Inside a robot's elbow a 400 W motor drives a belt, and this part carries the motor and lets the belt be tightened by 2 mm either way. From the motor's axis, with y pointing away from the driven pulley: the motor has a 50 mm pilot 3 mm high and four M4 screws on a 70 mm circle at 45°; the housing offers M4 threads on flat ledges at x ±41, y 3.3 and -20.7; and the roof curves down from 37 mm above the axis to about 17 mm at 47 mm to either side. The belt pulls towards -y with up to 250 N, the motor weighs 1.7 kg, the room is closed and dry, and the yearly need is 1,000.

Sliding the whole motor saves a tensioning roller, so the plate has four slots, 4.5 mm wide with 4 mm of travel, in line with the belt's pull. Clamped M4 screws hold the 250 N by friction.

I choose 4 mm S235, laser cut and zinc plated. That thickness gives the motor's M4 screws one diameter of thread, so no nuts are needed behind, and it swallows the 3 mm pilot in a 50.3 mm hole.

The plate is 94 mm wide, to reach the ledges, and 62 mm high. Its upper corners are cut off at a slant: a square corner 30 mm up and 47 mm out would strike the roof, which is only 17 mm up there.

The part in CadQuery (millimetres):

```python
"""Roll motor plate."""

import math
import cadquery as cq

ELBOW_RISE = 85
CLEAR = {2.5: 2.9, 3: 3.4, 4: 4.5, 5: 5.5, 6: 6.6, 8: 9, 10: 11, 12: 13.5, 16: 18}


def outline(circles):
    """A closed wire with straight sides round circles (x, y, r), anticlockwise."""
    sides = []
    for (ax, ay, ra), (bx, by, rb) in zip(circles, circles[1:] + circles[:1]):
        dx, dy = bx - ax, by - ay
        turn = math.atan2(dy, dx) - math.acos((ra - rb) / math.hypot(dx, dy))
        c, s = math.cos(turn), math.sin(turn)
        sides.append(((ax + c * ra, ay + s * ra), (bx + c * rb, by + s * rb)))
    wire = cq.Workplane("XY").moveTo(*sides[0][0])
    for (_, q), (n, _) in zip(sides, sides[1:] + sides[:1]):
        wire = wire.lineTo(*q).tangentArcPoint(n, relative=False)
    return wire.close()


SERVO_PILOT = 50
SERVO_CIRCLE = 70
SERVO_SCREW = 4
ROLL_PLATE_SCREWS_Z = 148
BELT_PITCH = 3


def belt_centres(teeth, small, large):
    r1, r2 = [n * BELT_PITCH / (2 * math.pi) for n in (small, large)]
    free = teeth * BELT_PITCH - math.pi * (r1 + r2)
    return (free + math.sqrt(free ** 2 - 8 * (r2 - r1) ** 2)) / 4


ROLL_MOTOR_Z = ELBOW_RISE + belt_centres(89, 34, 48)
ROLL_PLATE = [(42, -27, 5), (42, 6, 5), (24, 24, 6), (-24, 24, 6), (-42, 6, 5), (-42, -27, 5)]
THICKNESS = 4
TRAVEL = 4  # of the plate along its slots

result = (
    outline(ROLL_PLATE)
    .extrude(THICKNESS)
    .faces(">Z")
    .workplane(origin=(0, 0, 0))
    .hole(SERVO_PILOT + 0.3)
    # motor screws, tapped right through
    .polarArray(SERVO_CIRCLE / 2, 45, 360, 4)
    .hole(SERVO_SCREW)
    # slots for the roll plate's screws
    .faces(">Z")
    .workplane(origin=(0, ROLL_PLATE_SCREWS_Z - ROLL_MOTOR_Z, 0))
    .rarray(82, 24, 2, 2)
    .slot2D(TRAVEL + CLEAR[4], CLEAR[4], 90)
    .cutThruAll()
)
```
